The left arm of a toy dinosaur is a flat orange piece that needs a grey shoulder and upper-arm guard on its outer face, 52 mm from the toy's mid-plane. With the shoulder axis as datum (x forward, z up), the arm has a 4 mm six-sided socket at the origin, more than 5 mm deep, and a 3 mm one at (3, −36.5), 3 mm deep; a 9 mm claw hub at (28, −31.5) must stay free. The arm swings ±12° past body trim whose highest face is at 47.5 mm, outward there is open room, and 50,000 guards a year are pressed on by children and then take only knocks.

Two sockets fix the piece, so two pegs are enough: a cored one of 4 mm and 5 mm length at the shoulder, and a 3 mm one at the elbow. The elbow peg is 2.8 mm long, so that it doesn't meet the bottom of its 3 mm socket. Both have 0.09 mm of interference.

Injection-moulded ABS gives colour and relief together. The shoulder pad stands 4.4 mm high and is hollowed by 2.2 mm from behind; under its 0.5 mm sunken panel 1.7 mm remains. The upper-arm plate is 3 mm thick and stays solid.

The pad overhangs the arm fore and aft. That is harmless, because its back lies 4.5 mm outside the trim that it swings past. Slats, rivets and a seam all face outward and draw with the cavity.

CAD program (FreeCAD, mm):

```python
"""Left arm armour. Its origin is on the shoulder axis at the toy's mid-plane: X forward, Y up (the brief's z), and outward is -Z, so that its back lies at Z = -52.

Outlines are drawn in the toy's side view: x forward from the hip, height above the floor. Levels are distances from the mid-plane. The right arm's piece is built first, and then mirrored.
"""

import math
import FreeCAD as App
import Part
from FreeCAD import Vector

DRAFT = 1.5
GRIP = 0.09  # of a peg across the flats of its six-sided socket; the steel of each is cut to fit at the tool trial
LAND, SEAT_TAPER = 1.6, 0.012  # the straight length of a seat, and its draft beyond that
PEG = 4
SMALL_PEG = 3
S = "smooth"  # marks a point that an outline curves through; a number in its place is a corner's radius
SHOULDER = (81, 190)
ARM_W = (48, 52)
ELBOW = (84, 153.5)
PAULDRON = [(71, 201.7), (86.5, 203.3), (95, 197.5), (95.5, 189.3), (65.3, 184.3), (64.3, 192.5)]
ARM_PLATE = [(68, 186), (91.7, 190), (92.3, 183.5), (88, 177.5, S), (85.5, 176.5), (86, 173.3), (89.7, 175.2), (89.7, 170.3), (86.2, 169.3), (86.5, 165.3), (90.2, 167.2), (90.2, 162.8), (86.7, 161.3), (87, 155), (81, 155), (80.3, 159.5),
             (77.3, 161), (76.8, 165.2), (79.7, 164), (79.2, 167.5), (75.3, 168.5), (74.8, 173.2), (77.8, 172.3), (77.3, 175.7), (72, 178, S), (68.3, 181.5)]
ARM_VENTS = [[(72.5, 196.6), (85.5, 198.4)], [(72, 194), (86.8, 196)], [(71.5, 191.4), (88, 193.6)]]
ARM_SEAM = [(70.2, 179.2), (90.4, 181.9)]
ARM_RIVETS = [(67, 190.5), (67.3, 187.5), (91.3, 195), (91.8, 192), (72.5, 184), (75.5, 184.4), (72.6, 181.7), (84.5, 185.7), (87.5, 186.2), (87.6, 183.8)]


def around(items):
    return zip(items[-1:] + items[:-1], items, items[1:] + items[:1])


def phase(way):
    return math.atan2(way.imag, way.real)


def mitre(a, b, c):
    """The way that corner b moves when both its edges move 1 to the left."""
    n, m = 1j * (b - a) / abs(b - a), 1j * (c - b) / abs(c - b)
    return (n + m) / (1 + (n / m).real)


def band(line, width, smooth=True):
    """The outline of a strip along a line, with round ends."""
    p = [complex(*q) for q in line]
    first, last = (p[1] - p[0]) / abs(p[1] - p[0]), (p[-1] - p[-2]) / abs(p[-1] - p[-2])
    ways = [1j * first, *(mitre(*three) for three in zip(p, p[1:], p[2:])), 1j * last]
    p[0], p[-1] = p[0] - first * width * 0.45, p[-1] + last * width * 0.45
    radii = [width * 0.45, *[200 if smooth else width] * (len(p) - 2), width * 0.45]
    left, right = ([((q + way * n * width / 2).real, (q + way * n * width / 2).imag, r) for q, n, r in zip(p, ways, radii)] for way in (1, -1))
    return right + left[::-1]


def corners(outline):
    """The outline's corners, anticlockwise, each with the radius that its edges have room for; inside corners count negative."""
    if sum(a[0] * b[1] - a[1] * b[0] for a, b, _ in around(outline)) < 0:
        outline = outline[::-1]
    points, wanted = [complex(*p[:2]) for p in outline], [p[2] if len(p) > 2 else 0.8 for p in outline]
    bend = lambda a, b, c: phase((c - b) / (b - a))
    reach = lambda a, b, c: min(abs(b - a), abs(c - b)) / 2
    points = [b - (r == S) * mitre(a, b, c) * reach(a, b, c) * math.tan(bend(a, b, c) / 4) for (a, b, c), r in zip(around(points), wanted)]
    return [(three[1], math.copysign(min(500 if r == S else r, reach(*three) / math.tan(abs(bend(*three)) / 2)), bend(*three))) for three, r in zip(around(points), wanted) if abs(bend(*three)) > 0.002]


def shrunk(outline, by):
    """The outline of what lies a wall's thickness further in; edges that vanish on the way are dropped."""
    rows = corners(outline)
    while True:
        moved = [b[0] + by * mitre(a[0], b[0], c[0]) for a, b, c in around(rows)]
        left = [((moved[k] - moved[k - 1]) / (rows[k][0] - rows[k - 1][0])).real * abs(rows[k][0] - rows[k - 1][0]) for k in range(len(rows))]
        k = left.index(min(left))
        if left[k] > 1:
            return [(p.real, p.imag, max(math.copysign(1, r) * (r - by), 0.6)) for p, (_, r) in zip(moved, rows)]
        rows[k] = ((rows[k][0] + rows[k - 1][0]) / 2, max(rows[k][1], rows[k - 1][1], key=abs))
        del rows[k - 1]


def contour(outline, level, inset=0):
    """The outline as lines and arcs at a level."""
    rows, arcs, edges = corners(outline), [], []
    spot = lambda p: Vector(p.real, p.imag, level)
    for (a, _), (b, r), (c, _) in around(rows):
        u, v, sign = (b - a) / abs(b - a), (c - b) / abs(c - b), math.copysign(1, r)
        radius, half, b = max(sign * (r - inset), 0.1), abs(phase(v / u)) / 2, b + inset * mitre(a, b, c)
        arcs.append((b - u * radius * math.tan(half), b + (v - u) / abs(v - u) * radius * (1 / math.cos(half) - 1), b + v * radius * math.tan(half)))
    for _, arc, following in around(arcs):
        edges.append(Part.Arc(*map(spot, arc)).toShape())
        if abs(following[0] - arc[2]) > 1e-6:
            edges.append(Part.LineSegment(spot(arc[2]), spot(following[0])).toShape())
    return Part.Wire(edges)


def tapers(foot, top, mid, edge, draft):
    """Levels and insets of a drafted feature that is widest at mid, or else at its foot, and has its top edge broken."""
    mid, slope = foot if mid is None else mid, math.tan(math.radians(draft))
    shoulder = top - math.copysign(edge, top - foot)
    levels = [foot, *[mid] * ((mid - foot) * (shoulder - mid) > 1e-6), shoulder]
    return [(z, abs(z - mid) * slope) for z in levels] + [(top, abs(shoulder - mid) * slope + 0.8 * edge)] * bool(edge)


def pad(outline, foot, top, mid=None, edge=0, draft=DRAFT, inset=0):
    """An outline extruded with draft."""
    return Part.makeLoft([contour(outline, z, inset + d) for z, d in tapers(foot, top, mid, edge, draft)], True, True)


def turned(at, profile):
    """A profile of radii and levels, revolved about a place."""
    points = [Vector(at[0] + r, at[1], z) for r, z in profile]
    face = Part.Face(Part.makePolygon(points + points[:1]))
    return face.revolve(Vector(at[0], at[1], 0), Vector(0, 0, 1), 360)


def boss(at, d, foot, top, mid=None, edge=0, draft=DRAFT):
    return turned(at, [(0, foot), *((d / 2 - inset, z) for z, inset in tapers(foot, top, mid, edge, draft)), (0, top)])


def seat_profile(r, mouth, end):
    """Radii and levels of a peg or its hole: straight over the land, drafted beyond."""
    beyond = abs(end - mouth) - LAND
    return [(r, mouth), (r, end)] if beyond < 1 else [(r, mouth), (r, mouth + math.copysign(LAND, end - mouth)), (r - beyond * SEAT_TAPER, end)]


def peg(at, root, mouth, tip, d=PEG, cored=True):
    """It rises from its root, and is pressed into its socket from the mouth on; the larger size is cored from the tip."""
    way = math.copysign(1, tip - root)
    *shank, (r, _) = seat_profile((d + GRIP) / 2, mouth, tip)
    inside = [(d / 2 - 1.1, tip), (d / 2 - 1.17, tip - way * 5), (0, tip - way * 5)] if cored and d >= PEG else [(0, tip)]
    return turned(at, [(0, root), ((d + GRIP) / 2 + abs(mouth - root) * SEAT_TAPER, root), *shank, (r + 0.4 * SEAT_TAPER * (len(shank) > 1), tip - way * 0.4), (r - 0.3, tip), *inside])


def rivets(places, level, d=1.7):
    return [boss(p, d, level - 0.3, level + 0.5, edge=0.3) for p in places]


def own(piece, at):
    """The piece with its origin at a place of the side view."""
    return piece.translated(Vector(-at[0], -at[1], 0))


def make_right_arm_armour():
    back = ARM_W[1]
    face, top = back + 3, back + 4.4
    part = pad(ARM_PLATE, back, face, edge=0.7).multiFuse([
        boss(ELBOW, 10.4, back, face + 0.3, edge=0.9),
        pad(PAULDRON, back, top, edge=1.6),
        pad(band([(81.3, 177), (83.6, 158)], 4.6), face - 0.5, face + 0.5, edge=0.4),
    ]).removeSplitter()
    part = part.cut([
        pad(shrunk(PAULDRON, 2), back - 0.1, top - 2.2),
        pad([(71.3, 198.3), (86, 200.3), (90, 196), (90.3, 191.8), (69.5, 189), (69.2, 194)], top + 0.1, top - 0.5),
        pad(band(ARM_SEAM, 1), face + 0.1, face - 0.3),
    ]).removeSplitter()
    return part.multiFuse([
        peg(SHOULDER, top - 2, back, back - 5),
        peg(ELBOW, back + 1, back, back - 2.8, SMALL_PEG),
        *(pad(band(line, 1.2), top - 0.7, top) for line in ARM_VENTS),
        *rivets(ARM_RIVETS[:4], top - 0.1, 1.5),
        *rivets(ARM_RIVETS[4:], face, 1.5),
    ]).removeSplitter()


part = make_right_arm_armour()

result = own(part.mirror(Vector(0, 0, 0), Vector(0, 0, 1)), SHOULDER)
Part.show(result)
```
